Two V-belts on a sprayer's engine tray must be closed in so that no finger reaches them, between a 4 mm stand plate in front and a removable guard 84 mm behind it. Seen from the rear and measured from the engine shaft, which is 133 mm above the tray, the pump's shaft lies 211 mm to one side and 12 lower, and the generator's 332 mm to that side and 119 higher. Their pulleys are 86, 230 and 86 mm across; pump and generator slide 30 mm toward the engine and 19 mm away from it to set the belts. For that the stand has a slot of 159 x 110 mm round the pump's clutch, which is 104 mm across. Under the pump's pulley, which clears the tray by 6 mm, the tray has a window of 140 x 36 mm, where the belt goes over the rim; the hull's floor is 25 mm below the tray. Each pulley has a set screw to be reached with a key, at 11, 47 and 34 mm behind the stand, and the guard is held by two M6 screws on top. The fuel tank hangs 160 mm above the engine's shaft; it's hot and dusty there, and 100 are needed a year.

A single strip of sheet, bent three times, goes up one side, over the top and down the other. The tray forms the bottom, all but its window. I let the top slope from the low engine pulley up to the high generator pulley, since a plain box would run into the fuel tank.

One side wall stays about 16 mm from the engine's pulley, and the top as far from the generator's. The other side wall keeps nearly 20 mm when the generator is slid right out. The strip is 82 mm deep and stops 2 mm short of the guard, to clear the guard's bend.

It carries no belt load, so 1.5 mm DC01 is enough, and it is welded to stand and tray, where it also stiffens the stand. Three 8 mm holes, one in each side wall and one in the top, face the set screws: a key passes and a finger doesn't. Two 8.7 mm holes in the top take clinch nuts for the guard's screws.

Strip, guard, stand and tray alone don't keep fingers out: one can come up through the tray's window to the pump's belt, or through the stand's slot, which leaves up to 52 mm open beside the clutch, to the pump's pulley. So I've asked the tray's designer for a 1.5 mm plate of 160 x 60 mm, held over the window by two M5 screws along its rear edge once the belt is on; it leaves the pulley nearly 5 mm. Of the stand's designer I've asked another of 220 x 150 mm on the stand's rear face, put on before the pump's pulley, with a 106 mm hole round the clutch and four 55 mm slots for M5 screws. Their lock nuts are only nipped up, so that it slides along with the pump, and it always laps the slot's ends by at least 6 mm. The strip clears both plates by over 40 mm. The engine mustn't drive the belts until both are on.

The part in build123d (millimetres):

```python
"""Belt shroud. It closes the belts' room at both sides and on top; a key reaches each pulley's set screw through a hole.

Z points up and Y to the rear. The engine's shaft lies at x = 80, z = 321, the tray's top at z = 188 and the stand's rear face at y = -346.
"""

import math
from build123d import *

hull_t = 3
floor_z = 156
floor_top = floor_z + hull_t
cover_t = 1.5
cover_r = 2
mount_height = 25
tray_t = 4
tray_z = floor_top + mount_height + tray_t
engine_x = 80
engine_y = -350
engine_rise = 133
pump_x = -131
pump_y = -365
pump_rise = 121
generator_x = -252
generator_z = 440
stand_t = 4
stand_line = [(140, tray_z), (140, 385), (-200, 500), (-335, 500), (-335, tray_z)]  # (x, z) of the stand, and of the shroud and guard that close it
guard_y = -262
guard_screws = [(-312, -277), (-252, -277)]
belt_ys = (-315, -290)
small_pulley = 80
large_pulley = 224
engine_z, pump_z = tray_z + engine_rise, tray_z + pump_rise
CUT = Mode.SUBTRACT


def circles(places, d, plane=Plane.XY):
    with BuildSketch(plane) as sketch:
        with Locations(*[tuple(p) for p in places]):
            Circle(d / 2)
    return sketch.sketch


def pierce(sketch, reach=30):
    extrude(sketch, amount=reach, both=True, mode=CUT)


def normal_of(facet):
    corners = [Vector(p) for p in facet]
    return sum((a.cross(b) for a, b in zip(corners, corners[1:] + corners[:1])), Vector()).normalized()


def shared_edge(a, b, facet):
    """The stretch of the edge a-b, as two distances from a, along which another facet joins it."""
    way, corners = (b - a).normalized(), [Vector(p) for p in facet]
    for p, q in zip(corners, corners[1:] + corners[:1]):
        low, high = max(0, (q - a).dot(way)), min((b - a).length, (p - a).dot(way))
        if max((p - a).cross(way).length, (q - a).cross(way).length) < 0.01 and high - low > 1:
            return low, high


def inset(corners, backs, normal):
    """The corners of a facet whose edges are each set back by a distance."""
    ways = [(b - a).normalized() for a, b in zip(corners, corners[1:] + corners[:1])]
    starts = [a + normal.cross(way) * back for a, way, back in zip(corners, ways, backs)]
    return [starts[k - 1] + ways[k - 1] * ((starts[k] - starts[k - 1]).cross(ways[k]).dot(normal) / ways[k - 1].cross(ways[k]).dot(normal)) for k in range(len(corners))]


def fold(facets, t, radius, beside=()):
    """Folded sheet behind facets (corners anticlockwise, seen from outside), bent where two meet, and ending corner to corner with those beside it."""
    flats, bends = [], {}
    for i, facet in enumerate(facets):
        corners, normal, backs, joined = [Vector(p) for p in facet], normal_of(facet), [], []
        for k, (a, b) in enumerate(zip(corners, corners[1:] + corners[:1])):
            backs.append(0)
            for j, other in enumerate([*facets, *beside]):
                if j != i and shared_edge(a, b, other):
                    angle = normal.get_angle(normal_of(other))
                    convex = normal.cross(normal_of(other)).dot(b - a) > 0
                    backs[k] = math.tan(math.radians(angle / 2)) * (t + 0.1 if j >= len(facets) else radius + t * convex)
                    if j < len(facets):
                        joined.append((k, j, angle, convex))
        flat = inset(corners, backs, normal)
        flats.append(Face(Wire.make_polygon(flat)))
        for k, j, angle, convex in joined:
            bends.setdefault(frozenset((i, j)), []).append((flat[k], flat[(k + 1) % len(flat)], normal, angle, convex))
    for face, facet in zip(flats, facets):
        extrude(face, amount=t, dir=-normal_of(facet))
    for (a, b, normal, angle, convex), (p, q, *_) in bends.values():
        way = (b - a).normalized()
        start, end = a + way * max(0, (q - a).dot(way)), a + way * min((b - a).length, (p - a).dot(way))
        section = Face(Wire.make_polygon([start, end, end - normal * t, start - normal * t]))
        add(Solid.revolve(section, angle, Axis(start - normal * (radius + t), way) if convex else Axis(start + normal * radius, -way)))


shroud_ys = (engine_y + stand_t, guard_y - cover_r)
shroud_facets = [[(a[0], shroud_ys[0], a[1]), (a[0], shroud_ys[1], a[1]), (b[0], shroud_ys[1], b[1]), (b[0], shroud_ys[0], b[1])] for a, b in zip(stand_line, stand_line[1:])]
pulleys = {"Engine": (Vector(engine_x, engine_y, engine_z), small_pulley, 25, 8, (-342, -280), belt_ys, 50, -335, 0),
           "Pump": (Vector(pump_x, pump_y, pump_z), large_pulley, 20, 6, (-353, -293), belt_ys[:1], 44, -299, 3),
           "Generator": (Vector(generator_x, engine_y, generator_z), small_pulley, 20, 6, (-318, -280), belt_ys[1:], 44, -312, 2)}

with BuildPart() as shroud:
    fold(shroud_facets, cover_t, cover_r)
    for centre, *_, screw_y, facet in pulleys.values():
        extrude(circles([(0, 0)], 8, Plane((centre.X, screw_y, centre.Z), z_dir=normal_of(shroud_facets[facet]))), amount=250, mode=CUT)
    pierce(circles(guard_screws, 8.7, Plane.XY.offset(stand_line[2][1])), 3)

result = shroud.part
```
